A robotic mower of 15.3 kg needs a grip at its tail by which one person can carry it, so the grip must bear 300 N upward, jerks included, outdoors in rain and mud; 1,500 are needed a year. Measured from the body's flat rear wall, four downward-facing bosses, 8.1 mm across at their ends, for 4.2 mm thread-forming screws stand 9.5 mm behind it, at 74 and 92 mm to each side of the middle, and their ends lie in one level plane. The wall has a notch for the fingers, 110 mm wide and 13 mm deep, and other parts begin 118 mm to each side.

A gloved hand needs room all round, so the bar stands 19 mm behind the wall, which makes 32 mm with the notch, and is open for 128 mm between its feet. I mould it in PA6-GF30 as one U-shaped piece with a foot at each end. The bar is 18 mm wide and 20 mm high, closed below with 4 mm rounded edges where the fingers lie, and cored from above to walls of about 3.2 mm. Drain holes empty the pockets.

With 300 N in the middle of the 148 mm between the inner screws, the bending moment is 11 Nm and the stress about 22 MPa, low for this nylon even when damp. The feet are cored from below, leaving a 4 mm web under each boss for the screw heads. The grip pulls 18.5 mm behind the screws and tries to prise the feet off the bosses, which loads each screw with roughly 270 N.

The part in CadQuery (millimetres):

```python
"""Handle. Closed and round where the fingers lie; cored from above and drained, and from below for its screws.
x = 0 is the middle, y = 119 the body's rear wall, with +y behind it, and z = 135 the ends of the bosses, with +z up."""

import cadquery as cq

DRAFT = 1
BODY_HALF = 152
BODY_PLAN = [(BODY_HALF, 119, 26), (BODY_HALF, -205, 30), (112, -270, 30), (104, -320, 26)]
RIM_BOSS_OUT = 9.5
RIM_Y = BODY_PLAN[0][1] + RIM_BOSS_OUT
HANDLE_SCREWS, HANDLE_Z, HANDLE_H, HANDLE_WEB, GRIP_YS = [(74, RIM_Y), (92, RIM_Y)], 135, 20, 4, (138, 156)


def both(points):
    """Each point on the left and on the right of the middle plane."""
    return [(s * x, y) for x, y in points for s in (1, -1)]


def oblong(xs, ys):
    """A rectangular sketch between two x and two y."""
    middle = (sum(xs) / 2, sum(ys) / 2)
    return cq.Sketch().push([middle]).rect(xs[1] - xs[0], ys[1] - ys[0]).reset()


def pair(shape):
    return shape.union(shape.mirror("YZ"))


(front, back), foot, wall_y = GRIP_YS, HANDLE_Z - HANDLE_H, BODY_PLAN[0][1] + 0.2
inner, outer = HANDLE_SCREWS[0][0] - 10, HANDLE_SCREWS[1][0] + 10
bays = [(1.2, 45, 2), (47.4, outer - 3.2, 8.8)]  # x from and to, radius of the outer rear corner

# the plane of the boss ends, facing down
top = cq.Plane(origin=(0, 0, HANDLE_Z), xDir=(-1, 0, 0), normal=(0, 0, -1))

half = [(inner, front), (inner, wall_y), (outer, wall_y), (outer, back)]
profile = (
    cq.Sketch()
    .polygon([*half, *[(-x, y) for x, y in half[::-1]], half[0]])
    .vertices("not >Y")
    .fillet(6)
    .reset()
    .vertices(">Y")
    .fillet(12)
    .reset()
)
handle = (
    cq.Workplane(top)
    .placeSketch(profile)
    .extrude(HANDLE_H, taper=DRAFT)
    .faces("<Z")
    .edges()
    .fillet(4)
)

for a, b, r in bays:
    plan = (
        oblong((a, b), (front + 3.2, back - 3.2))
        .vertices("<X or <Y")
        .fillet(2)
        .reset()
        .vertices(">X and >Y")
        .fillet(r)
        .reset()
    )
    bay = cq.Workplane(top).placeSketch(plan).extrude(HANDLE_H - 3.2, taper=DRAFT)
    drains = (
        cq.Workplane("XY", origin=(0, 0, foot))
        .pushPoints(both([((a + b) / 2, (front + back) / 2)]))
        .circle(4 / 2)
        .extrude(3.2)
    )
    handle = handle.cut(pair(bay)).cut(drains)

pocket = (
    cq.Workplane("XY", origin=(0, 0, foot))
    .placeSketch(oblong((inner + 3.2, outer - 3.2), (wall_y + 3.2, front + 0.6)).vertices().fillet(2.5).reset())
    .extrude(HANDLE_H - HANDLE_WEB, taper=DRAFT)
)
screw_holes = (
    cq.Workplane("XY", origin=(0, 0, HANDLE_Z))
    .pushPoints(both(HANDLE_SCREWS))
    .circle(2.3)
    .extrude(-HANDLE_WEB)
)

result = handle.cut(pair(pocket)).cut(screw_holes)
```
